This part carries the gripper's gearbox at the tip of a palletizing robot's arm. Datum is the wrist pivot: x forward, y up, z sideways.

- Arm tip: a hub 110 mm wide and 100 mm across, on a pivot shaft that needs a 40 mm seat at each end.
- Levelling rod: a 32 mm pin at x 234, y 196. The rod's eye, 94 mm across, fills z 83 to 141.
- Gearbox: enters from below on x 220 with a 160 mm spigot and a shoulder at y −135; sixteen M8 screws on 175 mm, one 6 mm clocking pin 89.5 mm ahead of the gearbox axis.
- Motor above it: 130 mm square, up to y 66.
- Two cables and an air hose arrive on the −z side and need anchoring.

Payload is 110 kg. The rod pushes and pulls with 9.3 kN in work and 15.6 kN at peak. It gets dust and hosing. Weight here loads the whole arm. We build 1,500 a year.

Weight at the tip and 1,500 a year point to a sand casting in A356, milled at its seats. The pattern leaves the sand along z, with 1.5° of draft. Without it, the near wall's edges, 31 mm deep and more, and the 11 mm clamp pads would tear the mould. So would the undersides of the deck and of the web that ties the walls behind it, which run 104 mm and about 70 mm to each side of the middle. Under the deck the draft adds up to 2.7 mm in the middle, which is milled off with the stock. The web is 2.5 mm deeper in the middle than the walls' lower edges, so that these don't hook into the sand; behind the deck it hangs up to 1.5 mm below the milled face, clear of the gearbox.

Two ears straddle the hub with 4 mm of air each side and grip the shaft over 31 mm each. The gearbox hangs under a round deck, 208 mm across and 28 mm thick.

The rod is the hard load. It runs beside the motor, so a horn that stood outside it all the way up would be twisted more. The near wall therefore rises only 4 mm from the motor, at z 69, and leans out between y 104 and 146, just under the rod's eye. It is 31 mm thick low down, 25 mm in its sunk panel. The pin's boss starts at z 144, 3 mm off the eye, and its screw is reached from outside through a capped recess.

Pads on the −z wall take the cable and hose clamps, and an M10 thread takes the air fitting.

The part in CadQuery (millimetres):

```python
"""Wrist housing."""

from math import cos, radians, sin, tan
import cadquery as cq

FLANGE_OUT = 220
FRONT_HORN, FRONT_HORN_ANGLE = 305, 40
DRAFT = 1.5
STOCK = 3  # left on cast faces that are machined
BEVEL = STOCK + 1  # cast round such a face, so that the cut runs out on a chamfer
PRINT = 30  # length of a core print
LEAD_IN = 0.8
PITCH = {6: 1, 8: 1.25, 10: 1.5}
CLEARANCE = {10: 11}
SMALL_DOWEL = (6, 20)
SADDLE_SPAN = 60
EYE_R = 47
FRONT_PIN_FACE = 144
WRIST_OUTLINE = [(-34, -40, 0), (100, -134, 14), (292, -134, 0), (292, -110, 0), (240, -80, 50), (250, 70, 200), (268, 180, 0), (186, 205, 0), (130, 14, 40), (70, 14, 40), (30, 42, 0)]
WRIST_PANEL = [(28, -58, 8), (108, -114, 10), (236, -114, 10), (219, -50, 90), (236, 130, 8), (160, 70, 10), (138, -8, 44), (58, -8, 8)]
WRIST_FAR_OUTLINE = [(-34, -40, 0), (100, -134, 14), (270, -134, 0), (270, -108, 0), (150, -40, 80), (36, 38, 0)]
WRIST_WALL, WRIST_EAR_R, WRIST_EAR_IN, WRIST_SEAT, WRIST_EAR_OUT = (76, 100), 54, 59, 90, 102
WRIST_DECK_R, WRIST_DECK = 104, (-135, -107)
HORN_FACE, PANEL_SUNK, WRIST_EDGE, PANEL_EDGE = 193, 6, 6, 4
HORN_ROOT_IN, HORN_KNEES, HORN_KNEE_R = 69, (104, 146), 20  # the rod twists the horn, so its inner face lies close to the motor and leans out only just under the rod
WRIST_PADS = 111  # for the clamps of cables and hose
ROD_BEARING_OUTER = 55  # 32006
SEAL_SEAT = 40
PIN_SHANK = 32
PIN_SUNK = 24
PIN_WEB = 10
CAP_BARB = 0.6
CAP_GROOVE = (3.2, 6.2)
WRIST_GEAR_CIRCLE, WRIST_GEAR_SCREWS = 175, 16
ADAPTER_BOSS = 160
FLIP = cq.Location((0, 0, 0), (180, 0, 0))
SIDES = (cq.Location((0, 0, 0)), FLIP)  # a link's near and far side


def polar(r, angle):
    return r * cos(radians(angle)), r * sin(radians(angle))


def disc(d, z0, z1):
    return cq.Workplane(origin=(0, 0, z0)).circle(d / 2).extrude(z1 - z0).val()


def outline(corners):
    """A sketch through corners (x, y) or (x, y, radius)."""
    points = [c[:2] for c in corners]
    sketch = cq.Sketch().polygon([*points, points[0]])
    for x, y, r in [c for c in corners if c[2:] and c[2]]:
        sketch = sketch.vertices(cq.selectors.NearestToPointSelector((x, y, 0))).fillet(r).reset()
    return sketch


def turned(profile):
    """A solid of revolution about z through (r, z) or (r, z, radius)."""
    return cq.Workplane("XZ").placeSketch(outline(profile)).revolve(360, (0, 0, 0), (0, 1, 0)).val()


def tapered(sketch, z0, z1, edge=0):
    """The sketch at z0 drawn to z1 with draft, the far edge rounded."""
    body = cq.Workplane().placeSketch(sketch).extrude(abs(z1 - z0), taper=DRAFT)
    if edge:
        body = body.faces(">Z").edges().fillet(edge)
    if z1 < z0:
        body = body.mirror("XY")
    return body.translate((0, 0, z0))


def boss(r, z0, z1, parting=0, edge=0, milled=()):
    """A round boss, or a round core, with draft both ways from its parting. The ends that are `milled` (-1, 1) have a bevel."""
    def radius(z):
        return r - tan(radians(DRAFT)) * abs(z - parting)

    low, high = [[(radius(z - way * BEVEL), z - way * BEVEL), (radius(z) - BEVEL, z)] if way in milled else [(radius(z), z, edge)] for z, way in ((z0, -1), (z1, 1))]
    middle = [(r, parting)] if z0 < parting < z1 else []
    return turned([(0, z0), *low[::-1], *middle, *high, (0, z1)])


def seat_cutter(at, d, depth=0):
    """A milled round: z of `at` points out of the metal; without depth, a faced boss."""
    r, over = d / 2, STOCK + 1
    if not depth:
        return disc(d, 0, 40).moved(at)
    return turned([(0, -depth), (r, -depth), (r, -LEAD_IN), (r + LEAD_IN, 0), (r + LEAD_IN, over), (0, over)]).moved(at)


def drill_cutter(at, d, depth, tap=0, tap_depth=0):
    r, wide = d / 2, (tap or d) / 2
    thread_end = [(r, -tap_depth), (wide, -tap_depth)] if tap else []
    return turned([(0, -depth - 0.6 * r), (r, -depth), *thread_end, (wide, 4), (0, 4)]).moved(at)


def tapped(at, size, depth):
    pitch = PITCH[size]
    return drill_cutter(at, round(size - pitch + 0.01, 1), depth + 3 * pitch, size, depth)


def dowel_hole(at, dowel):
    """Reamed H7, for half of the dowel."""
    return drill_cutter(at, dowel[0], dowel[1] / 2 + 1.5)


def cap_groove(face, bore):
    """Takes the barb of a cap."""
    return disc(bore + 3 * CAP_BARB, -CAP_GROOVE[1], -CAP_GROOVE[0]).moved(face)


FRONT_PIN = cq.Location((*polar(FRONT_HORN, FRONT_HORN_ANGLE), 0))
WRIST_AXIS = cq.Location((FLANGE_OUT, 0, 0), (-90, 0, 0))  # in the wrist housing; z points up
DECK_DOWEL = cq.Location((WRIST_GEAR_CIRCLE / 2 + 2, 0, 0))
CASE_SCREWS = [cq.Location((*polar(WRIST_GEAR_CIRCLE / 2, (k + 0.5) * 360 / WRIST_GEAR_SCREWS), 0)) for k in range(WRIST_GEAR_SCREWS)]
SADDLE_HOLES = [cq.Location((way * SADDLE_SPAN / 2, 0, 0)) for way in (1, -1)]
WRIST_SADDLE = cq.Location((84, -58, -WRIST_PADS), (0, 0, 65)) * FLIP
HOSE_CLIP, AIR_OUTLET = [cq.Location(at, (0, 0, 90)) * FLIP for at in ((115, -96, -WRIST_PADS), (162, -116, -WRIST_WALL[1]))]  # the hose comes in level, from behind
WRIST_PIN = FRONT_PIN * cq.Location((0, 0, FRONT_PIN_FACE)) * FLIP
HORN_BACK = FRONT_PIN * cq.Location((0, 0, HORN_FACE))
DECK_UNDER = WRIST_AXIS * cq.Location((0, 0, WRIST_DECK[0])) * FLIP


def leaning(z1, z3, inside=((-150, -10), (260, -10))):
    """The near wall seen from the front: it leans out to clear the upper rod."""
    profile = outline([*inside, (260, z3), (146, z3, 10), (56, z1, 30), (-150, z1)])
    return cq.Workplane("YZ", origin=(-100, 0, 0)).placeSketch(profile).extrude(450)


def lying_on(*shells):
    """Tells whether the middle of an edge lies on all the shells."""
    def test(edge):
        middle = cq.Vertex.makeVertex(*edge.positionAt(0.5).toTuple())
        return all(shell.distance(middle) < 0.01 for shell in shells)

    return test


def wrist_housing_skin():
    (inner, outer), (under, top) = WRIST_WALL, WRIST_DECK
    horn_in, horn_out = FRONT_PIN_FACE + 4, HORN_FACE - 11

    outside = leaning(outer, horn_out).shells().val()
    panel = cq.Workplane().placeSketch(outline(WRIST_PANEL)).extrude(250).cut(leaning(outer - PANEL_SUNK, horn_out - PANEL_SUNK))

    # the deck's underside has draft to both sides of the middle; the mill takes that off with the stock
    swell = WRIST_DECK_R * tan(radians(DRAFT))
    keel = under - STOCK - swell
    gable = [(keel, 0), (keel + 2 * swell, 2 * WRIST_DECK_R), (0, 2 * WRIST_DECK_R), (0, -2 * WRIST_DECK_R), (keel + 2 * swell, -2 * WRIST_DECK_R)]
    round_deck = turned([(0, keel - 1), (WRIST_DECK_R - BEVEL - swell - 1, keel - 1), (WRIST_DECK_R, under - STOCK + BEVEL), (WRIST_DECK_R, top, 6), (0, top)])
    deck = cq.Workplane("YZ", origin=(100, 0, 0)).polyline(gable).close().extrude(240).intersect(round_deck.moved(WRIST_AXIS))

    # near wall and horn
    inside = [(-150, HORN_ROOT_IN), (HORN_KNEES[0], HORN_ROOT_IN, 30), (HORN_KNEES[1], horn_in, HORN_KNEE_R), (260, horn_in)]
    skin = tapered(outline(WRIST_OUTLINE), HORN_ROOT_IN - 1, 250).intersect(leaning(outer, horn_out, inside))
    skin = skin.edges().filter(lying_on(outside)).fillet(WRIST_EDGE)
    skin = skin.cut(panel)
    skin = skin.edges().filter(lying_on(outside, panel.shells().val())).fillet(PANEL_EDGE)

    # far wall
    skin = skin.union(tapered(outline(WRIST_FAR_OUTLINE), -inner, -outer, PANEL_EDGE))

    # both walls run out into the round deck
    run_out = (
        cq.Workplane(origin=(24, -130, under - 10))
        .box(106, 260, top + 34 - (under - 10), centered=False)
        .cut(disc(2 * WRIST_DECK_R - 8, under - 10, 0))
    )
    skin = skin.cut(run_out.val().moved(WRIST_AXIS)).union(deck)

    web = outline([(52, -103.5), (99, -136.5), (190, -136.5), (190, top - 2), (100, top - 2, 20), (62, -84)])
    deep = inner + 4  # deeper than the walls' lower edges, so that they don't hook into the sand
    skin = skin.union(tapered(web, 0, -deep).union(tapered(web, 0, deep)))

    for side in SIDES:
        skin = skin.union(boss(WRIST_EAR_R, WRIST_EAR_IN, WRIST_EAR_OUT + STOCK, WRIST_EAR_IN, 12).moved(side))
    skin = skin.union(boss(EYE_R, FRONT_PIN_FACE - STOCK, HORN_FACE + STOCK, FRONT_PIN_FACE - STOCK, milled=[-1, 1]).moved(FRONT_PIN))

    root = outer - 2 - WRIST_PADS
    flare = -2 * root * tan(radians(DRAFT))  # the pads' draft: they are full size at the clamp and wider at the wall
    for at, long, wide in ((WRIST_SADDLE, 78, 36), (HOSE_CLIP, 18, 20)):
        wall_end = cq.Sketch().rect(long + flare, wide + flare).vertices().fillet(6)
        clamp_end = cq.Sketch().rect(long, wide).vertices().fillet(6)
        pad = cq.Workplane().placeSketch(wall_end.moved(cq.Location((0, 0, root))), clamp_end).loft(ruled=True)
        skin = skin.union(pad.val().moved(at))
    return skin


WRIST_CORES = [
    boss(SEAL_SEAT / 2 - STOCK, -WRIST_EAR_OUT - PRINT, WRIST_EAR_OUT + PRINT),
    disc(ADAPTER_BOSS - 2 * STOCK, WRIST_DECK[0] - 10, WRIST_DECK[1] + 1).moved(WRIST_AXIS),
]

WRIST_SEATS = [seat_cutter(DECK_UNDER, 2 * WRIST_DECK_R + 4), seat_cutter(DECK_UNDER, ADAPTER_BOSS, 31)]
# both ears of the fork: the face, the recess for head or nut, and the shaft's bore
for side in SIDES:
    ear_face = side * cq.Location((0, 0, WRIST_EAR_OUT))
    WRIST_SEATS += [
        seat_cutter(ear_face, 2 * WRIST_EAR_R + 4),
        seat_cutter(ear_face, ROD_BEARING_OUTER, WRIST_EAR_OUT - WRIST_SEAT),
        seat_cutter(side * cq.Location((0, 0, WRIST_SEAT)), SEAL_SEAT, WRIST_SEAT - WRIST_EAR_IN + 1),
    ]
WRIST_SEATS += [
    seat_cutter(WRIST_PIN, 2 * EYE_R + 4),
    seat_cutter(WRIST_PIN, PIN_SHANK, PIN_SUNK),
    seat_cutter(HORN_BACK, 2 * EYE_R + 4),
    seat_cutter(HORN_BACK, ROD_BEARING_OUTER, HORN_FACE - FRONT_PIN_FACE - PIN_SUNK - PIN_WEB),
]

WRIST_GROOVES = [cap_groove(face, ROD_BEARING_OUTER) for face in (*[side * cq.Location((0, 0, WRIST_EAR_OUT)) for side in SIDES], HORN_BACK)]

WRIST_HOLES = [
    *[tapped(DECK_UNDER * at, 8, 19) for at in CASE_SCREWS],
    drill_cutter(HORN_BACK, CLEARANCE[10], HORN_FACE - FRONT_PIN_FACE - PIN_SUNK + 2),
    tapped(AIR_OUTLET, 10, 14),
    *[tapped(at, 6, 13) for at in (HOSE_CLIP, *[WRIST_SADDLE * hole for hole in SADDLE_HOLES])],
]
WRIST_REAMED = [dowel_hole(DECK_UNDER * DECK_DOWEL, SMALL_DOWEL)]


def make_wrist_housing():
    housing = wrist_housing_skin()
    for cutter in WRIST_CORES + WRIST_SEATS + WRIST_GROOVES + WRIST_HOLES + WRIST_REAMED:
        housing = housing.cut(cutter)
    return housing


result = make_wrist_housing()
```
